The bottom of a drone's battery box carries two packs and, beneath it, an 8 kg payload; 50 are built a year. The datum is the floor's underside on the craft's axis, nose toward -y. The packs, 67 x 193 x 76 mm and 1.9 kg each, lie side by side and slide in from the rear, where their handles stand out 30 mm. A shelf unit 146 mm wide sits above, its underside at z 80 and its side walls rising from there. A front panel at y -104 stands on two 20 mm tabs, 60 mm apart. A removable rear door at y 135 stands on two 20 mm tabs, 80 mm apart. The payload hangs on four M4 studs, 120 mm across and 100 mm along. Landings reach 3 g. Soft strips centred 39 mm up the walls steady the packs. Rain and dust get in, and mass counts.

In a landing the floor carries (8 + 3.8) kg x 9.81 x 3 = 347 N and hands it up to the shelf unit. A plain channel does this: one 1 mm sheet of 5052 aluminium, which bends well, cut by laser and folded twice.

It is 148 mm wide outside, so its walls slip over the shelf unit. They are 96 mm high and overlap it by 16 mm, where four rivets a side take about 43 N each. Three more a side hold the front panel.

The studs sit 13 mm from the walls, so the payload hardly bends the floor. Slots take the tabs of panel and door. The panel's slots have only 0.2 mm of play along the tab, since they carry sideways load; the door's are looser, so that it lifts out.

Windows in floor and walls save about 66 g. The band left between the two rows in each wall carries the soft strip. The length of 243 mm leaves room behind the packs for their handles.

CAD program (build123d, mm):

```python
"""Lower tray. The floor's underside, the brief's datum, lies at z = -182; x and y are the brief's."""

from build123d import *

SHEET_T = 1
TRAY_CORNER = 6
BOX_W, BOX_FRONT, BOX_REAR = 148, -104, 139
BOX_BOTTOM = -182
BOX_TOP = -86
FLOOR_WINDOW_W = 40
FLOOR_WINDOW_X = 28
BOX_WINDOW_L, BOX_WINDOW_R, BOX_WINDOW_YS = 36, 6, [-56 + 49 * k for k in range(4)]
LOWER_WINDOWS = [(-137, -107), (-167, -149)]
RIVET_Z, RIVET_YS, PANEL_RIVET_ZS = -92, (-96, -32, 32, 105), (-111, -139, -167)
FLANGE_W, RIVET_EDGE = 13, 6  # of the front panel
TAB_PITCH, TAB_W, TAB_PLAY = 60, 20, (0.2, 0.4)  # the front panel's tabs carry the sideways load between floor and panel; the play is along and across a slot
DOOR_Y = 135
DOOR_TAB_X = 40
DOOR_TAB_W = 20
DAMPER_PITCH = (120, 100)


def both_sides(points):
    return [*points, *[(-x, y) for x, y in reversed(points)]]


def grid(size, at=(0, 0)):
    return [(at[0] + i * size[0] / 2, at[1] + j * size[1] / 2) for i in (-1, 1) for j in (-1, 1)]


def bore(plane, d, depth):
    """A hole in the piece being built, from the plane's origin against its normal."""
    return plane.location * Solid.make_cylinder(d / 2, depth, Plane.XY.offset(-depth))


def bent_strip(points, radius, plane):
    """The section of a bent sheet whose outer face runs through the points, turning left."""
    with BuildSketch(plane) as section:
        with BuildLine():
            FilletPolyline(*points, radius=radius + SHEET_T)
            offset(amount=SHEET_T, side=Side.LEFT)
        make_face()
    return section.sketch


def side_holes(places, d):
    return [bore(Plane((BOX_W, y, z), z_dir=(1, 0, 0)), d, 2 * BOX_W) for y, z in places]


def wall_windows(rows):
    with BuildSketch(Plane.YZ) as windows:
        for low, high in rows:
            with Locations(*[(y, (low + high) / 2) for y in BOX_WINDOW_YS]):
                RectangleRounded(BOX_WINDOW_L, high - low, BOX_WINDOW_R)
    return windows.sketch


TRAY_RIVETS, PANEL_RIVETS = [(y, RIVET_Z) for y in RIVET_YS], [(BOX_FRONT + FLANGE_W - RIVET_EDGE, z) for z in PANEL_RIVET_ZS]
RIVET_HOLE = 3.1
TAB_SLOT = (TAB_W + TAB_PLAY[0], SHEET_T + TAB_PLAY[1])
LOWER_TRAY_PROFILE = both_sides([(-BOX_W / 2, BOX_TOP), (-BOX_W / 2, BOX_BOTTOM)])

with BuildPart() as tray:
    extrude(bent_strip(LOWER_TRAY_PROFILE, TRAY_CORNER, Plane.XZ.offset(-BOX_REAR)), BOX_REAR - BOX_FRONT)
    with BuildSketch(Plane.XY.offset(BOX_BOTTOM)):
        with Locations(*[(s * FLOOR_WINDOW_X, y) for s in (-1, 1) for y in BOX_WINDOW_YS]):
            RectangleRounded(FLOOR_WINDOW_W, BOX_WINDOW_L, BOX_WINDOW_R)
        with Locations((-DOOR_TAB_X, DOOR_Y + SHEET_T / 2), (DOOR_TAB_X, DOOR_Y + SHEET_T / 2)):
            Rectangle(DOOR_TAB_W + 0.4, SHEET_T + 0.8)
        with Locations((0, BOX_FRONT + SHEET_T / 2)), GridLocations(TAB_PITCH, 0, 2, 1):
            Rectangle(*TAB_SLOT)
        with Locations(*grid(DAMPER_PITCH)):
            Circle(4 / 2)
    extrude(amount=SHEET_T, mode=Mode.SUBTRACT)
    extrude(wall_windows(LOWER_WINDOWS), BOX_W, both=True, mode=Mode.SUBTRACT)
    add(side_holes(TRAY_RIVETS + PANEL_RIVETS, RIVET_HOLE), mode=Mode.SUBTRACT)

result = tray.part
```
